One side of a robot thumb needs a cover over its frame and the motor that rocks inside; the other side has its own, and the two meet at the thumb's middle plane. Taking the root hinge as datum, with x along it, y toward the thumb's back and z toward its tip, the frame's side face is at x = −9.3, with M1.6 threads 1.8 mm deep at (y, z) = (0, 37), (0, 28) and (2.8, 11), and a 2.5 mm pin that stands 0.95 mm proud at (−2.7, 20.7); hinge pins with 3.8 mm heads lie at z = 0 and 64 and must stay free. The motor swings out to y = 11.45 at z = 56, a lead bundle 2.2 mm thick has to be held at (−4.4, 5.8, 12), and a rubber grip pad lies along the palm side, on a seat that runs from (y, z) = (−11, 22.5) to (−4.6, 58.9). It is handled daily in dry rooms, and 200 a year are made.

The cover carries no grip load; it has to follow an odd shape and be cheap at 200 a year. It is printed in tough resin and painted.

A side wall lies on the frame, 1.1 to 1.9 mm thick, and turns round the thumb's back as a 1.1 mm wall that stops 0.1 mm short of the middle plane. The back rises toward the tip, so that a little over 0.3 mm remains over the swinging motor. The cover ends before both hinge heads, so those pins can be drawn with it in place.

Toward the pad the side is bevelled over a 3.6 mm band, down to about 0.7 mm at its edge, which keeps the hard edge back from a gripped object.

The three screw heads sink into 3.2 mm pockets and clamp 0.8 mm of resin. A recess 1.1 mm deep clears the pin's end by 0.15 mm.

Inside, a small block with a 2.2 mm hole holds the leads. Its mouth is 1.6 mm wide, so the bundle is pressed in and stays.

CAD program (CadQuery, mm):

```python
"""Near thumb cover."""

import math
import cadquery as cq

PIN_D = 2.5
BUSH_LENGTH = 1.8
LEAD_D, LEAD_CLIP = 2.2, (-4.4, 5.8, 12)  # the thumb's bundle and its clip in the near cover
THUMB_INNER = 15
THUMB_W = THUMB_INNER + 2 * BUSH_LENGTH
TRUNNION = (-2.7, 20.7)
SEAT_START = (-11, 22.5)
SEAT_SLOPE = 10
THUMB_ROWS = [(2, 10.4, 7.8, 4.4), (12, 10.9, 9.1, 4.5), (23, 11.2, 10.3, 5.6), (35, 11, 11.3, 6.3), (47, 10.7, 12.3, 6.5),
              (60, 10.4, 13.1, 6.5)]  # z, half width, back, corner
THUMB_COVER = [(1.8, 3), (-1.8, 3.2, 1), (-5.6, 5, 5), (-11, 14.8, 3), (-10.9, 22.5, 1), (-4.4, 59.6, 1), (14, 59.6), (14, 4.5)]
THUMB_BEVEL = 4  # a band along the pad
THUMB_SCREWS, THUMB_SCREW_SEAT = [(0, 37), (0, 28), (2.8, 11)], 10.1


def outline(wp, corners):
    """A closed wire through corners (u, v), or (u, v, radius) where the corner is rounded."""
    spots = [cq.Vector(c[0], c[1]) for c in corners]
    wp = wp.moveTo(spots[0].x, spots[0].y)  # the first corner is a sharp one
    for k in range(1, len(corners)):
        here = spots[k]
        if len(corners[k]) == 2:
            wp = wp.lineTo(here.x, here.y)
            continue
        back = (spots[k - 1] - here).normalized()
        on = (spots[(k + 1) % len(spots)] - here).normalized()
        radius, half = corners[k][2], math.acos(back.dot(on)) / 2
        reach, bulge = radius / math.tan(half), radius / math.sin(half) - radius
        start, middle, end = here + back * reach, here + (back + on).normalized() * bulge, here + on * reach
        wp = wp.lineTo(start.x, start.y).threePointArc((middle.x, middle.y), (end.x, end.y))
    return wp.close()


def thumb_cover_section(z, half, back, corner):
    """A side wall that is bevelled toward the pad and turns round the thumb's back."""
    inner, edge = THUMB_W / 2, SEAT_START[0] + (z - SEAT_START[1]) * math.tan(math.radians(SEAT_SLOPE)) - 0.3
    return outline(cq.Workplane("XY", origin=(0, 0, z)),
                   [(0.1, back), (0.1, back - 1.1), (inner, back - 1.1, corner - 1.2), (inner, edge), (inner + 0.6, edge),
                    (half, edge + THUMB_BEVEL), (half, back, corner)]).val()


def make_far_thumb_cover():
    wall = cq.Solid.makeLoft([thumb_cover_section(*row) for row in THUMB_ROWS])
    side = outline(cq.Workplane("YZ"), THUMB_COVER).extrude(15, both=True)
    seats = cq.Workplane("YZ", origin=(THUMB_SCREW_SEAT, 0, 0)).pushPoints(THUMB_SCREWS)
    # room for the trunnion pin's end, by which it is drawn
    pin_room = cq.Workplane("YZ", origin=(THUMB_W / 2, 0, 0)).moveTo(*TRUNNION).circle((PIN_D + 0.7) / 2).extrude(1.1)
    return (
        cq.Workplane(obj=wall)
        .intersect(side)
        .cut(seats.circle(3.2 / 2).extrude(3))
        .cut(cq.Workplane("YZ", origin=(THUMB_SCREW_SEAT, 0, 0)).pushPoints(THUMB_SCREWS).circle(1.9 / 2).extrude(-1))
        .cut(pin_room)
    )


clip = cq.Workplane("XY", origin=LEAD_CLIP)
result = (
    make_far_thumb_cover()
    .mirror("YZ")
    .union(clip.center(-0.3, 0.35).box(3.4, 4.9, 3).edges("|Z").fillet(1))
    .cut(cq.Workplane("XY", origin=LEAD_CLIP).cylinder(3, LEAD_D / 2))
    .cut(cq.Workplane("XY", origin=LEAD_CLIP).box(1.5, 1.6, 3, centered=(False, True, True)))
)
```
